The cables and air hoses that feed a robot arm end at one plate on the back of its base. Fitters plug and unplug them at every move to a new site.

- Base: flat wall with a window 108 x 54 mm. Four M4 threads at ±59 and ±22 mm from its centre. Up to 75 mm of height is free.
- Two rectangular sockets, each with a body of 21.5 x 37.5 mm, a flange of 30 x 56 mm and two M3 screws 47 mm apart, put in from outside.
- Two air unions, M12 with 14 mm hexagons.
- One M4 earth stud, screwed through the plate and locked behind it by a serrated flange nut.
- Load: the push and pull of 36-pin plugs, and cables that get stepped on.
- IP40, visible; 1,000 a year.

What the plate must hold are threads: four M3 for the sockets and an M4 for the earth stud. In 3 mm sheet an M3 gets six turns and the M4 over four; in 1.9 mm the M3 would have fewer than four, too few for plugs that are pulled at every move. So it is 3.04 mm S235, laser cut, tapped and painted. All five threads are plugged while it is painted: paint would clog the M3 and could cut the plate off from earth. The earth stud needs a bare thread, and the teeth of its nut cut through the paint behind.

The outline is 128 x 74 mm with 4 mm corners, which laps the window by 10 mm all round.

The sockets stand upright side by side, 36 mm apart, so their 30 mm flanges leave 6 mm between them. Their cut-outs are 22 x 38 mm. The unions sit to the right in 12.5 mm holes, 19 mm apart, so that a spanner fits between the hexagons. The earth stud goes above them, in the one free corner.

CAD program (build123d, mm):

```python
"""Connector plate."""

import math
from typing import NamedTuple
from build123d import *

MEDIUM = 3.04
HATCH_RIM = 10
PANEL_W, PANEL_RIM = 128, 10  # rear plates
SOCKET_PANEL = (49, 74)
PITCH = {3: 0.5, 4: 0.7, 5: 0.8, 6: 1, 8: 1.25, 10: 1.5}
CLEAR = {3: 3.4, 4: 4.5, 5: 5.5}
SLIDE = 2  # half the travel of a tensioning slot; this plate has none
SOCKETS_X = (-35, 1)
SOCKET_CUT = (22, 38)
SOCKET_PITCH = 47
UNIONS, UNION_HOLE, EARTH_STUD = [(27, -13), (46, -13)], 12.5, (36, 16)


def polar(radius, degrees):
    return radius * math.cos(math.radians(degrees)), radius * math.sin(math.radians(degrees))


def circle_of(place, pcd, count, start=0):
    return [place * Pos(*polar(pcd / 2, start + 360 * k / count)) for k in range(count)]


def corners_of(place, length, width):
    return [place * Pos(i * length / 2, j * width / 2) for i, j in ((-1, -1), (1, -1), (1, 1), (-1, 1))]


def rounded(points):
    """A closed outline through corners (x, y) or (x, y, radius)."""
    ends, edges = [], []
    for before, here, after in zip(points[-1:] + points[:-1], points, points[1:] + points[:1]):
        p, radius = Vector(*here[:2]), here[2] if len(here) > 2 else 0
        u, v = ((Vector(*q[:2]) - p).normalized() for q in (before, after))
        half = math.radians(u.get_angle(v)) / 2
        run = radius / math.tan(half)
        ends.append((p + u * run, p + (u + v).normalized() * (radius / math.sin(half) - radius) if radius else None, p + v * run))
    for (a, middle, b), (c, _, _) in zip(ends, ends[1:] + ends[:1]):
        edges += [Edge.make_three_point_arc(a, middle, b)] if middle is not None else []
        edges.append(Edge.make_line(b, c))
    return Wire(edges)


def turned(points, place=Location()):
    """A body of revolution about z through corners (radius, z) or (radius, z, blend)."""
    return place * Solid.revolve(Plane.XZ * Face(rounded(points)), 360, Axis.Z)


class Threads(NamedTuple):
    """Tapped holes, drilled two pitches deeper than the thread."""
    name: str
    places: list
    m: int
    depth: float
    fine: float = 0

    @property
    def pitch(self):
        return self.fine or PITCH[self.m]

    @property
    def drill(self):
        return round(self.m - self.pitch, 1)

    def solids(self):
        core, drilled = self.drill / 2, self.depth + 2 * self.pitch
        hole = turned([(0, 0), (0, -drilled - 0.36 * core), (core, -drilled), (core, -self.depth), (self.m / 2, -self.depth), (self.m / 2, 0)])
        return [place * hole for place in self.places]


def machined(blank, features):
    with BuildPart() as piece:
        add(blank)
        for feature in features:
            add(feature.solids(), mode=Mode.SUBTRACT)
    return piece.part


def panel_screws(panel, place=Location()):
    return corners_of(place, PANEL_W - HATCH_RIM, panel[1] - 3 * PANEL_RIM)


def blank(length, width, corner, gauge, holes=(), windows=(), slots=(), bores=()):
    """A laser-cut plate with M4 clearance holes, windows (x, length, width), tensioning slots and bores (x, y, diameter)."""
    with BuildPart() as plate:
        with BuildSketch():
            RectangleRounded(length, width, corner)
            for place in holes:
                with Locations(place):
                    Circle(CLEAR[4] / 2, mode=Mode.SUBTRACT)
            for x, *size in windows:
                with Locations((x, 0)):
                    RectangleRounded(*size, 2, mode=Mode.SUBTRACT)
            for place in slots:
                with Locations(place):
                    SlotCenterToCenter(2 * SLIDE, CLEAR[4], mode=Mode.SUBTRACT)
            for x, y, d in bores:
                with Locations((x, y)):
                    Circle(d / 2, mode=Mode.SUBTRACT)
        extrude(amount=gauge)
    return plate.part


def socket_screws(place=Location()):
    return [hole for x in SOCKETS_X for hole in circle_of(place * Pos(x, 0), SOCKET_PITCH, 2, 90)]


def connector_plate_blank():
    return blank(PANEL_W, SOCKET_PANEL[1], 4, MEDIUM, panel_screws(SOCKET_PANEL), [(x, *SOCKET_CUT) for x in SOCKETS_X], bores=[(*p, UNION_HOLE) for p in UNIONS])


def connector_plate_cuts():
    return [Threads("sockets", socket_screws(Pos(0, 0, MEDIUM)), 3, MEDIUM + 2), Threads("earth stud", [Pos(*EARTH_STUD, MEDIUM)], 4, MEDIUM + 2)]


result = machined(connector_plate_blank(), connector_plate_cuts())
```
